- Holds the turning shaft, slip ring and gear motor of a prosthetic wrist.
- Depths are in mm behind the front face, on the wrist's axis.
- Front bearing 25 x 37 x 7, flush with that face. Rear bearing 12 x 24 x 6, at 20 to 26, free to float lengthwise.
- With 5 kg in the hand they carry 420 and 365 N.
- Slip ring: 32 outside, at 10.5 to 19; a 2 mm pin at radius 14 keeps it from turning and reaches 3.5 further back.
- The forearm's wrist ring has a 41.05 bore and a seat facing forward at 4. In front of the seat it is clear to 42.9. A threaded ring presses on the front face.
- Motor: 24 diameter, face at 30, two M2 threads at ±8.5, 6 mm shaft.
- Two 1.2 mm leads reach the slip ring from the rear at radius 14.4, at 90° either side of the pin.
- The unit slides in from the front, through the 41.05 bore. 300 yearly.

The two bearings share one shaft, so their seats must be in line. I let every bore widen toward the front: 24, 32.5, 34 and 37 mm. Both seats are then cut from one side in one holding. It is turned from 6061-T6 bar.

A 34 mm shoulder stops the front bearing. The rear seat runs 1 mm deeper than its bearing, which leaves that bearing free to float.

A 42.7 mm flange, 4 mm thick, sits on the wrist ring's seat, and the 41 mm pilot behind it centres the housing. Further back the outside drops to 35.5 mm, a wall of 1.5 mm round the slip ring.

The floor is 3 mm thick. It has a 9 mm hole for the motor's shaft and two countersunk holes for its screws, whose heads stay below the rear bearing. The holes for pin and leads pass through the thick part outside the rear seat.

The model, in OpenSCAD:

```openscad
/*
Rotator housing. Both bearings' seats are bored in one holding; the rear bearing floats in its seat.
z points forward along the wrist's axis, and the front face is at z = -5: a depth of 20 is z = -25.
*/

$fn = 96;

CLEAR = 2.4;
SINK = 4.5;
LEAD_IN = 0.3;
WRIST_THREAD = [44, 1];
WRIST_BEARING = [25, 37, 7];
WRIST_BEARING_X = -12;
HOUSING_D = 41;
HOUSING_X = [-35, -32];
ROTATOR_SCREWS = [[-8.5, 0], [8.5, 0]];
SLIP_D = [32, 19];
SLIP_PIN = [[14, 0], 2];
TAIL_BEARING = [12, 24, 6];      // seat for ball bearing 6901
TAIL_BEARING_X = -31;
WRIST_PLUGS = [90, 270];         // angles of the grey and blue leads' plugs
WRIST_PLUG_R = 14.4;
WRIST_PLUG_HOLE_D = 2.5;

BEARING_FACE = WRIST_BEARING_X + WRIST_BEARING[2];
TAIL_BEARING_FACE = TAIL_BEARING_X + TAIL_BEARING[2];
HOUSING_SEAT = BEARING_FACE - 4;
SCREW_HOLE_D = 9;
TAIL_LEAD_IN = 0.5;
eps = 0.01;

// The outer half section (radius, z); its outer edges are chamfered.
module turned() {
    c = LEAD_IN;
    tail_r = (SLIP_D[0] + 3.5) / 2;
    body_r = HOUSING_D / 2;
    front_r = (WRIST_THREAD[0] - 1.3) / 2;
    shoulder = WRIST_BEARING_X - 3;
    polygon([
        [0, HOUSING_X[0]],
        [tail_r - c, HOUSING_X[0]],
        [tail_r, HOUSING_X[0] + c],
        [tail_r, shoulder],
        [body_r - c, shoulder],
        [body_r, shoulder + c],
        [body_r, HOUSING_SEAT],
        [front_r - c, HOUSING_SEAT],
        [front_r, HOUSING_SEAT + c],
        [front_r, BEARING_FACE - c],
        [front_r - c, BEARING_FACE],
        [0, BEARING_FACE]
    ]);
}

// The stepped bore's half section, with a lead-in at each open mouth and at the rear bearing's seat.
module bored() {
    c = LEAD_IN;
    rear_r = SCREW_HOLE_D / 2;
    tail_r = TAIL_BEARING[1] / 2;
    slip_r = (SLIP_D[0] + 0.5) / 2;
    stop_r = (WRIST_BEARING[1] - 3) / 2;
    seat_r = WRIST_BEARING[1] / 2;
    polygon([
        [-1, HOUSING_X[0] - eps],
        [rear_r + c, HOUSING_X[0] - eps],
        [rear_r + c, HOUSING_X[0]],
        [rear_r, HOUSING_X[0] + c],
        [rear_r, HOUSING_X[1]],
        [tail_r, HOUSING_X[1]],
        [tail_r, TAIL_BEARING_FACE - TAIL_LEAD_IN],
        [tail_r + TAIL_LEAD_IN, TAIL_BEARING_FACE],
        [slip_r, TAIL_BEARING_FACE],
        [slip_r, WRIST_BEARING_X - 1.5],
        [stop_r, WRIST_BEARING_X - 1.5],
        [stop_r, WRIST_BEARING_X],
        [seat_r, WRIST_BEARING_X],
        [seat_r, BEARING_FACE - c],
        [seat_r + c, BEARING_FACE],
        [seat_r + c, BEARING_FACE + eps],
        [-1, BEARING_FACE + eps]
    ]);
}

// A countersunk screw hole, down from z = 0.
module screw_hole(depth) {
    rotate_extrude()
        polygon([
            [0, -depth - eps],
            [CLEAR / 2, -depth - eps],
            [CLEAR / 2, -(SINK - CLEAR) / 2],
            [SINK / 2, 0],
            [SINK / 2, eps],
            [0, eps]
        ]);
}

// A plain hole from the rear face up to the rear bearing's face.
module rear_hole(d) {
    translate([0, 0, HOUSING_X[0] - eps])
        cylinder(d = d, h = TAIL_BEARING_FACE - HOUSING_X[0] + 2 * eps);
}

difference() {
    rotate_extrude()
        difference() {
            turned();
            bored();
        }

    for (at = ROTATOR_SCREWS)
        translate([at[0], at[1], HOUSING_X[1]])
            screw_hole(HOUSING_X[1] - HOUSING_X[0]);

    translate(SLIP_PIN[0])
        rear_hole(SLIP_PIN[1] + 0.2);

    for (angle = WRIST_PLUGS)
        rotate([0, 0, angle])
            translate([WRIST_PLUG_R, 0, 0])
                rear_hole(WRIST_PLUG_HOLE_D);
}
```
